Fingers and drips must be kept off the belt drive on a slide stainer's moving bridge. The cover stands on a beam 70 mm wide and 15 mm thick, and travels with it.

Heights are from the beam's top, lengths back from its front end. The motor is 68 mm high. A cable chain comes within 4 mm of the beam's left edge. The block that carries the tower sticks out on the left, 13 to 26 mm up. The tower itself passes 2 mm outside the beam's left edge, between 51 and 315 mm. A strip on that edge, 1 mm thick, stands 4 mm up. A leg closes the front end up to 74 mm. Behind it is a solid block, 20 mm long, 1 to 41 mm high, its left face 1 mm inside the beam's edge. At the rear, a fixed beam of the chassis starts at 373 mm.

Solvent vapour and splashes occur. Yearly need: 400.

A folded channel in 1 mm stainless 304 covers the top and both sides in one piece. It is laser cut and bent, needs no tooling of its own at 400 a year, and can be wiped clean of solvent.

The right side is 89 mm high and reaches down over the beam's edge, where three M3 screws hold it. The roof's inside is 73 mm above the beam, 5 mm over the motor. The left side has to let the tower's block through, so it ends 28 mm up, 2 mm above that block. Its outer face is in line with the beam's edge, which keeps the 2 mm to the tower.

That short side can't reach the beam, so one screw ties its front end to the solid block. The screw is 8 mm from the front, outside the tower's path. At 368 mm long, the cover stops 5 mm short of the chassis beam.

The cover alone can't keep fingers off on the left. Between the strip and the short side a slot 24 mm high stays open, and the belt runs 33 mm behind it. The tower's block is 13 mm high, so even the tightest slot would let a finger in. So the belt has to stand still whenever a hand can get to the bridge, and four changes are asked of the designers of the hood, the left end and the controller. The hood gets a switch that cuts the three motors' supply, 24 V and 15 W, when it opens. Its hand hold, a hole 115 by 25 mm that the bridge runs past, gives way to a handle on the outside. The opening in the machine's left end, about 360 by 260 mm, is shut by a docked neighbour or by a plate. The plate is screwed to the left wall, outside the hood's end, so that the hood still swings. An open drawer leaves a hole 76 mm wide and 115 mm high, so the controller stops the arm while a drawer's sensor shows it open. The cover keeps its shape, but fingers are kept off the belt drive only with all four. The machine's drawing has none of them yet, and they must be in it before the cover is made.

CAD program (build123d, mm):

```python
"""Bridge cover, drawn from the machine's datum: x to the front, y to the right, z up.

The beam's top is at z = 319, its front end at x = 536 and its left edge at y = 184.
"""

from collections import namedtuple
from build123d import *

CHASSIS_T = 2
PANEL_T = 1.5
COVER_T = 1
HOOD_T = 4
ARM_T = 2.5
BOARD_T = 1.6
WIDTH = 1090
BASE_Z = 12
BASE_TOP = 14
WAIST_INSET = 15
REAR_X = 1.5
LEFT_OUT = 30
LEFT_IN = 32
RIGHT_IN = 955
BROW = (565, 285)
PLINTH_X = 549
PLINTH_LEAN = 13.5
DOCK_PIN_Y = -23
HINGE = (164, 437)
HOOD_LEAN = 18
LEAF_T = 1.5
STRUT_Y = 43
STRUT_FOOT = (180, 258)
STRUT_ARM = 54
BAR_UP = 17
BAR_BACK = LEAF_T + HOOD_T
BAR_SIDE = 20
BAR_HOLES = [(75 + 140 * k, BAR_UP) for k in range(7)]
PITCH, STATIONS = 56, 13
STATION_Y = [70 + PITCH * k for k in range(STATIONS)]
EXIT_Y = STATION_Y[0]
LOAD_Y = STATION_Y[-1]
REAR_ROW = 268
FRONT_ROW = 438
STEP_Z = 192
DECK_Z = 215
LEDGE_Z = 248
SHELF_Z = 291
TUB_REAR = 171
TUB_FRONT = 535
DIVIDER_Y = 713
TROUGH_LONG = 133
TROUGH_WALL = 2
ROOT_R = TROUGH_WALL / 2
VALVE_Y = 300
FEED_Z = 98
FAN_AT = (260, 240)
OVEN_Y = (DIVIDER_Y + CHASSIS_T, LOAD_Y + 24)
FAN_HOLES = [(x, y) for x in (-35.75, 35.75) for y in (-35.75, 35.75)]
BOARD_AT = (330, 965, 110)
BOARD_HOLES = [(x, y) for x in (5, 80, 155) for y in (5, 95)]
SENSOR_HOLES = [(0, -4), (0, 4)]
LUG_T = 1
CLIP_T = 2.4
SUPPLY_AT, STAND_HALF, HEATER_AT = (180, 1045, BASE_TOP + 40), 90, (TUB_REAR - CHASSIS_T, LOAD_Y - 1, 124)
DRAWER_HALF = 38
CARRIER_HALF = TROUGH_LONG / 2 + ROOT_R + CHASSIS_T
FRONT_BACK = FRONT_ROW + CARRIER_HALF
FRONT_HOLES = [(y, z) for y in (-10, 10) for z in (132, 156)]
SLIDE_X, SLIDE_Z, SLIDE_LONG, SLIDE_T = 398, 163, 400, 9.5
SLIDE_FIXED, SLIDE_MOVING, SLIDE_WEB = (-40, 30, 95), (-5, 80), 1.5
TOWER_X = 414
TOWER_Y = (126, 182)
BRIDGE_X, BRIDGE_Y, BEAM_Z, BRIDGE_TOP = (42, 536), (184, 254), (304, 319), 393
BRIDGE_MID, COVER_REAR, X_RAIL, Y_RAIL, LIFT_Z = 219, 168, 60, 199, 282
SADDLE_T = 13
LIFT_T = 27
TRAVEL = {"X": (-13, 680), "Y": (-148, 26), "Z": (0, 145)}
RAIL_HOLES = {"X": (-27.5, 147.5, 347.5, 522.5, 697.5), "Y": (-161, -61, 39), "Z": (-15, 10, 135, 160)}
BLOCK_LONG, BLOCK_HIGH, BLOCK_HOLES = 45.4, 13, [(x, y) for x in (-10, 10) for y in (-10, 10)]  # MGN12H
ARM_BACK = TOWER_Y[1] - CHASSIS_T - BLOCK_HIGH - LIFT_T
MOTOR_HOLES = [(x, y) for x in (-15.5, 15.5) for y in (-15.5, 15.5)]  # NEMA 17
BELT_OFF = 18
BELT_UP = 16
BELT_R = 10
CLAMP_HOLES = [(-17, 9), (17, 9)]
WHEELS = {"X": (-102, 720), "Y": (-202, 80)}  # pulley and idler, from the block
LEAD_AT = (TOWER_X - 21, 153, 463)
ROLLER_AT = (540, BRIDGE_MID, LEDGE_Z + 8)
CHAIN_R = 25
CHAIN_WALL = 1.5
CHAIN_HOLES = [(0, -6), (0, 6)]
X_ANCHOR = (143, 600, 362)
Y_ANCHOR = (383, 248, 365)
POST_Y = 230
X, Y, Z = Vector(1, 0, 0), Vector(0, 1, 0), Vector(0, 0, 1)
CUT = Mode.SUBTRACT
VIEWS = {"x": (Plane.YZ, X), "y": (Plane.XZ, Y), "z": (Plane.XY, Z)}


def at(origin, z_dir=Z, x_dir=None):
    return Plane(origin, x_dir=x_dir, z_dir=z_dir).location


def on(place, *point):
    return (place * Pos(*point)).position


def side(corner, y):
    return Vector(corner[0], y, corner[1])


plinth_face = Location((PLINTH_X, 0, BASE_Z), (0, PLINTH_LEAN, 0))
hood_wall = Location(side(HINGE, 0), (0, HOOD_LEAN, 0))
roof = Location((0, 0, 468), (0, 12, 0))
strut_head, strut_foot = on(hood_wall, STRUT_ARM, STRUT_Y, BAR_UP), side(STRUT_FOOT, STRUT_Y)
guides = {"X": at((X_RAIL, BRIDGE_MID, SHELF_Z), Z, Y), "Y": at((TOWER_X, Y_RAIL, BEAM_Z[1]), Z, X),
          "Z": at((TOWER_X, TOWER_Y[1] - CHASSIS_T, LIFT_Z), -Y, Z)}
rail_ends = {a: (low - BLOCK_LONG / 2, high + BLOCK_LONG / 2) for a, (low, high) in TRAVEL.items()}
pulleys, idlers = ([guides[a] * Pos(WHEELS[a][k], BELT_OFF + BELT_R, BELT_UP) for a in "XY"] for k in (0, 1))
pulleys[1] *= Rot(180, 0, 0)
motors = [*(place * Pos(0, 0, -18) for place in pulleys), at(LEAD_AT, -Z, X)]
clamps = [guides[a] * Pos(0, BELT_OFF, BLOCK_HIGH) for a in "XY"]
lead_nut = Pos(*LEAD_AT[:2], LIFT_Z - 15)
slides = [at((SLIDE_X, EXIT_Y - DRAWER_HALF, SLIDE_Z), Y, X), at((SLIDE_X, LOAD_Y + DRAWER_HALF, SLIDE_Z), -Y, X)]
sensors = [guides["X"] * Pos(rail_ends["X"][0] - 5, 14), guides["Y"] * Pos(rail_ends["Y"][0] - 5, 14),
           guides["Z"] * Pos(rail_ends["Z"][1] + 5, 14), *(place * Pos(-SLIDE_LONG / 2 - 5, 0) for place in slides)]
board = at(BOARD_AT, Y, -X)
chain_ends = [at(X_ANCHOR, Z, -Y), at((X_ANCHOR[0], POST_Y + 5, X_ANCHOR[2] + 2 * CHAIN_R), Z, -Y),
              at(Y_ANCHOR, -Y, -X), at((TOWER_X + 30, Y_ANCHOR[1] - 2 * CHAIN_R, Y_ANCHOR[2]), -Y, -X)]
clips = [at((300, 235, BEAM_Z[1]), Z, X), at((120, 205, BEAM_Z[1]), Z, -X), at((135, 925, X_ANCHOR[2]), Z, -Y),
         at((30, LEFT_OUT, 149), -Y, X)]
EARTHED = [("right_wall", Y, (45, RIGHT_IN, 50), CHASSIS_T), ("rear_panel", X, (REAR_X, 1050, 50), PANEL_T),
           ("right_panel", -Y, (40, WIDTH - WAIST_INSET, 50), PANEL_T)]
Row = namedtuple("Row", "kind through into way spots grip", defaults=[None])
CLEARANCE, THREAD_PITCH = {3: 3.4, 3.5: 4.5, 4: 4.5, 5: 5.5}, {3: 0.5, 4: 0.7, 5: 0.8, 6: 1}
PILOT, CLINCH_HOLE, COUNTERSINK = 2.8, {3: 4.2, 4: 5.4, 6: 8.7}, 2.3


def row(kind, through, into, place, spots, high, grip=None):
    """Screws that go down a place's z, with their heads at that height."""
    return Row(kind, through, into, -Plane(place).z_dir, [on(place, x, y, high) for x, y in spots], grip)


SCREWS = {
    "dock": Row("Sunk screw M4x20", ["dock_plate", "base", "left_wall"], None, Z, [(x, 43, 0) for x in (60, 270, 480)], 16),
    "right wall": Row("Screw M4x6", ["base"], "right_wall", Z, [(x, 968, BASE_Z) for x in (80, 270, 460)], 4),
    "dock pin": Row("Cap screw M6x25", [], "dock_plate", -X, [(488, DOCK_PIN_Y, BASE_Z / 2)]),
    **{f"earth {piece}": Row("Screw M4x8", [piece], None, way, [spot], t + LUG_T) for piece, way, spot, t in EARTHED},
    "supply": row("Screw M4x6", ["supply_stand"], None, at(SUPPLY_AT, -Z, X), [(-75, 0), (75, 0)], CHASSIS_T),
    "stand": Row("Screw M4x6", ["base"], "supply_stand", Z,
                 [(SUPPLY_AT[0] + way * (STAND_HALF + 16), SUPPLY_AT[1], BASE_Z) for way in (-1, 1)], 4),
    "board": row("Screw M3x6", [], None, board, BOARD_HOLES, BOARD_T),
    "oven": Row("Screw M4x6", ["oven_well"], "divider", -Y,
                [(REAR_ROW + way * (TROUGH_LONG / 2 + 11), OVEN_Y[0] + PANEL_T, z) for way in (-1, 1) for z in (146, 172)], 3.5),
    "heater": row("Screw M4x6", [], "tub", at(HEATER_AT, -X, Y), [(-37, 0), (37, 0)], 2, 4),
    "deck front": Row("Screw M4x6", ["tub"], "deck", -X, [(TUB_FRONT + 2, y, DECK_Z - 13) for y in (810, 930)], 4),
    "deck rear": Row("Screw M4x6", ["tub"], "deck", X, [(TUB_REAR - 2, y, STEP_Z - 16) for y in (810, 930)], 4),
    "blank cover": Row("Screw M3x6", ["blank_cover"], "shelf", -Z, [(88, y, SHELF_Z + COVER_T) for y in (800, 930)], 3),
    "beam": row("Cap screw M3x18", ["bridge_beam"], None, guides["X"], BLOCK_HOLES, BLOCK_HIGH + 15),
    "saddle": row("Cap screw M3x16", ["saddle"], None, guides["Y"], BLOCK_HOLES[::2], BLOCK_HIGH + SADDLE_T),
    "chain driver": row("Cap screw M3x18", ["chain_driver", "saddle"], None, guides["Y"], BLOCK_HOLES[1::2], BLOCK_HIGH + SADDLE_T + CHASSIS_T),
    "chain post": row("Screw M4x10", ["chain_post"], "bridge_beam", Pos(108, POST_Y, BEAM_Z[1]), [(0, -8), (0, 8)], CHASSIS_T),
    "chain anchor": row("Screw M4x10", ["chain_anchor"], "bridge_beam", Pos(*Y_ANCHOR[:2], BEAM_Z[1]), [(-14, -15), (2, -15)], CHASSIS_T),
    **{f"chain end {k}": row("Screw M3x6", [], piece, place, CHAIN_HOLES, CHAIN_WALL, CHAIN_WALL + CHASSIS_T)
       for k, (piece, place) in enumerate(zip(("hinge_beam", "chain_post", "chain_anchor", "chain_driver"), chain_ends), 1)},
    "lift block": row("Cap screw M3x30", ["lift_block"], None, guides["Z"], BLOCK_HOLES, BLOCK_HIGH + LIFT_T),
    "lead nut": Row("Screw M3x10", [], "lift_block", Z, [on(lead_nut, 0, y, -3.5) for y in (-8, 8)]),
    "hook": Row("Screw M3x8", ["hook_arm"], "lift_block", Y, [(TOWER_X + x, ARM_BACK - ARM_T, LIFT_Z) for x in (-11, -31)]),
    "tower": Row("Screw M4x12", ["tower_plate"], "saddle", Y, [(TOWER_X + x, TOWER_Y[1] - 2, BEAM_Z[1] + 19) for x in (-19, 19)]),
    "tower cover": Row("Screw M3x6", ["tower_cover"], "tower_plate", Y,
                       [(TOWER_X + x, TOWER_Y[0], z) for x, z in ((-16, 251), (16, 251), (27, 490))], 3),
    "motor bracket": Row("Screw M4x12", [], "bridge_beam", -Z, [(170, y, BEAM_Z[1] + 2) for y in (217, 241)]),
    "leg": Row("Screw M4x25", ["leg"], "bridge_beam", -X, [(549, BRIDGE_MID + y, 311.5) for y in (-18, 18)]),
    "end block": Row("Screw M4x25", ["leg"], "end_block", -X, [(549, BRIDGE_MID + y, 338) for y in (-18, 18)]),
    "roller": Row("Screw M5x16", [], "leg", X, [ROLLER_AT]),
    "bridge cover": Row("Screw M3x6", ["bridge_cover"], "bridge_beam", -Y, [(x, BRIDGE_Y[1] + 1, 311.5) for x in (200, 360, 520)]),
    "cover end": Row("Screw M3x8", ["bridge_cover"], "end_block", Y, [(528, BRIDGE_Y[0], 353)]),
    "bridge strip": Row("Screw M3x6", ["bridge_strip"], "bridge_beam", Y, [(x, BRIDGE_Y[0] - 1, 313) for x in (180, 528)]),
    "anchor clip": row("Screw M4x10", [], "bridge_beam", clips[0], [(0, 0)], CLIP_T),
    "bridge clip": row("Screw M4x10", [], "bridge_beam", clips[1], [(0, 0)], CLIP_T),
    "beam clip": row("Screw M4x8", [], "hinge_beam", clips[2], [(0, 0)], CLIP_T, CLIP_T + CHASSIS_T),
    "link clip": row("Screw M4x8", ["left_wall"], None, clips[3], [(0, 0)], CLIP_T, CLIP_T + CHASSIS_T),
    "valve": Row("Screw M4x6", ["rear_panel"], None, X, [(REAR_X, VALVE_Y + y, FEED_Z) for y in (-22.5, 22.5)]),
    "fan": Row("Screw M4x35", ["rear_panel"], None, X, [(REAR_X - 2, FAN_AT[0] + y, FAN_AT[1] + z) for y, z in FAN_HOLES], 28.5),
    **{f"rear {piece}": Row("Screw M4x6", ["rear_panel"], piece, X, [(REAR_X, y, z) for y in (90, 500, 900)], 3.5)
       for piece, z in (("base", 25), ("tub", 178), ("shelf", 303))},
    "roof": row("Screw M3x6", ["top_cover"], "hinge_beam", roof, [(148, y) for y in (60, 925)], 0, 3.5),
    "roof rear": Row("Screw M3x6", ["top_cover"], "rear_panel", X, [(0, y, 455) for y in (90, 500, 900)], 3),
    "fascia": Row("Screw M3x6", ["tub"], "fascia", X, [(BROW[0] - 2, y, 267) for y in (130, 180, 430, 680, 930)], 3.5),
    **{f"plinth {piece}": Row(kind, ["plinth"], piece, -Plane(plinth_face).x_dir, [on(plinth_face, 0, y, up) for y in (150, 650, 900)], grip)
       for piece, kind, up, grip in (("base", "Screw M4x6", 14, 3.5), ("fascia", "Screw M3x6", 101, 3))},
    "console floor": Row("Screw M3x6", ["plinth"], "console_floor", -Plane(plinth_face).x_dir, [on(plinth_face, 0, y, 101) for y in (975, 1055)], 3),
    "cap": Row("Tapping screw 3.5x13", ["left_wall"], "cheek_cap", -Y, [(25, LEFT_IN, 445), (120, LEFT_IN, 418)]),
    "nose": Row("Tapping screw 3.5x13", ["left_wall"], "cheek_nose", -Y, [(550, LEFT_IN, 195), (595, LEFT_IN, 215)]),
    "console": Row("Screw M4x10", ["right_wall", "console"], None, Y,
                   [(x, RIGHT_IN, z) for x, z in ((80, 415), (260, 368), (380, 319), (490, 274))], 5.8),
    "left panel": Row("Screw M4x6", ["left_panel"], "base", Y, [(x, WAIST_INSET, 24) for x in (66, 483)], 3.5),
    "right panel": Row("Screw M4x6", ["right_panel"], "base", -Y, [(x, WIDTH - WAIST_INSET, 24) for x in (66, 483)], 3.5),
    **{f"{hand} rear": Row("Screw M3x6", [f"{hand}_panel"], "rear_panel", X, [(0, y, z) for z in (190, 410)], 3)
       for hand, y in (("left", 13), ("right", WIDTH - 13))},
    "hinge": Row("Screw M4x6", ["fixed_leaf"], "hinge_beam", -X, [(HINGE[0], 95 + 200 * k, HINGE[1] - 15) for k in range(5)], 3.5),
    "hood": Row("Screw M4x30", ["moving_leaf"], None, Plane(hood_wall).x_dir, [on(hood_wall, 0, *c) for c in BAR_HOLES], BAR_BACK + BAR_SIDE),
    "strut foot": Row("Screw M4x25", ["left_wall"], "strut_boss", -Y, [strut_foot + Y * 4.4]),
    "strut head": Row("Screw M4x20", [], "hood_bracket", Y, [strut_head - Y * 4.2]),
}
for k, (a, bed, mount) in enumerate(zip("XYZ", ("shelf", "bridge_beam", "tower_plate"), ("shelf", "motor_bracket", "tower_plate"))):
    holes, ends = [(x, 0) for x in RAIL_HOLES[a]], [(rail_ends[a][0] - 4.25, -10), (rail_ends[a][1] + 4.25, -10)]
    thin = a != "Y"
    joined = ([bed], None) if thin else ([], bed)
    SCREWS[f"{a} rail"] = row(f"Cap screw M3x{8 if thin else 10}", [], bed, guides[a], holes, 3.5, thin * 5.5)
    SCREWS[f"{a} stops"] = row("Cap screw M5x8", *joined, guides[a], ends, 0, thin * CHASSIS_T)
    SCREWS[f"{a} sensor"] = row("Screw M3x14", *joined, sensors[k], SENSOR_HOLES, 8, thin * 10)
    SCREWS[f"{a} motor"] = row("Screw M3x6", [mount], None, motors[k], MOTOR_HOLES, CHASSIS_T)
for a, place, piece in zip("XY", clamps, ("bridge_beam", "saddle")):
    SCREWS[f"{a} clamp"] = Row("Screw M3x10", [], piece, -Plane(place).y_dir, [on(place, x, 5, z) for x, z in CLAMP_HOLES])
for k, (name, y, wall) in enumerate((("exit", EXIT_Y, "left_wall"), ("load", LOAD_Y, "deck"))):
    SCREWS[f"{name} slide"] = row("Screw M3x6", [], wall, slides[k], [(x, 0) for x in SLIDE_FIXED], SLIDE_WEB, SLIDE_WEB + CHASSIS_T)
    SCREWS[f"{name} carrier"] = row("Screw M3x6", [f"{name}_carrier"], None, slides[k], [(x, 0) for x in SLIDE_MOVING], SLIDE_T + CHASSIS_T)
    SCREWS[f"{name} sensor"] = row("Screw M3x14", [wall], None, sensors[3 + k], SENSOR_HOLES, 8, 10)
    SCREWS[f"{name} front"] = Row("Sunk screw M3x6", [f"{name}_carrier"], f"{name}_front", X,
                                  [(FRONT_BACK - CHASSIS_T, y + v, z) for v, z in FRONT_HOLES], 3.5)


def outline(corners):
    with BuildSketch(mode=Mode.PRIVATE) as sketch:
        Polygon(*[c[:2] for c in corners], align=None)
        for c in corners:
            if len(c) > 2:
                fillet(sketch.vertices().sort_by_distance((*c[:2], 0))[0], c[2])
    return sketch.face()


def beside(corners, by):
    """The corners of a line to the left of the given one, by one distance or by one for each edge."""
    points = [complex(*c[:2]) for c in corners]
    ways = [(b - a) / abs(b - a) for a, b in zip(points, points[1:])]
    by = by if isinstance(by, list) else [by] * len(ways)
    mitres = [(s * b - t * a) / (b / a).imag for a, b, s, t in zip(ways, ways[1:], by, by[1:])]
    moved = [p + m for p, m in zip(points, [1j * ways[0] * by[0], *mitres, 1j * ways[-1] * by[-1]])]
    return [(p.real, p.imag) for p in moved]


def folded(corners, t):
    """The section of a sheet to the left of the corners; inside radii are t unless given."""
    near, far = list(corners), beside(corners, t)
    for k in range(1, len(corners) - 1):
        a, b, c = (complex(*p[:2]) for p in corners[k - 1:k + 2])
        r, left = (*corners[k], t)[2], ((c - b) / (b - a)).imag > 0
        near[k], far[k] = (*near[k][:2], r + t * left), (*far[k], r + t * (not left))
    return near + far[::-1]


def prism(view, corners, start, end, mode=Mode.ADD, place=Location()):
    plane, way = VIEWS[view]
    extrude(place * Pos(way * start) * plane.location * outline(corners), end - start, on(place, *way) - place.position, mode=mode)


def turned(profile, mode=Mode.ADD):
    return revolve(Plane.XZ * outline(profile), Axis.Z, mode=mode)


def oblong(us, vs):
    return [(us[0], vs[0]), (us[1], vs[0]), (us[1], vs[1]), (us[0], vs[1])]


def screw_size(kind):
    return [float(v) for v in kind.split()[-1].lstrip("M").split("x")]


def screw_holes(piece):
    """The clearance, pilot and tapped holes that the screws ask of this piece."""
    for kind, through, into, way, spots, grip in SCREWS.values():
        d, long = screw_size(kind)
        if kind.startswith("Sunk") and piece == through[0]:
            rim, bore = COUNTERSINK * d / 2, CLEARANCE[d] / 2
            profile = [(0, 0), (rim, 0), (bore, rim - bore), (bore, long), (0, long)]
        elif piece in through:
            profile = oblong((0, CLEARANCE[d] / 2), (0, long))
        elif piece == into and grip:
            profile = oblong((0, CLINCH_HOLE[d] / 2), (0, long))
        elif piece == into and d in THREAD_PITCH:
            core, deep = (d - THREAD_PITCH[d]) / 2, long + 1.5
            profile = [(0, 0), (d / 2, 0), (d / 2, deep), (core, deep), (core, deep + 2), (0, deep + 2 + 0.6 * core)]
        elif piece == into:
            profile = [(0, 0), (PILOT / 2, 0), (PILOT / 2, long + 1), (0, long + 1 + 0.3 * PILOT)]
        else:
            continue
        hole = turned(profile, Mode.PRIVATE)
        with Locations(*[at(spot, way) for spot in spots]):
            add(hole, mode=CUT)


near, far = BRIDGE_Y[0], BRIDGE_Y[1] + COVER_T
with BuildPart() as piece:
    prism("x", folded([(far, BEAM_Z[0]), (far, BRIDGE_TOP), (near, BRIDGE_TOP), (near, 347)], COVER_T), COVER_REAR, BRIDGE_X[1])
    screw_holes("bridge_cover")

result = piece.part
```
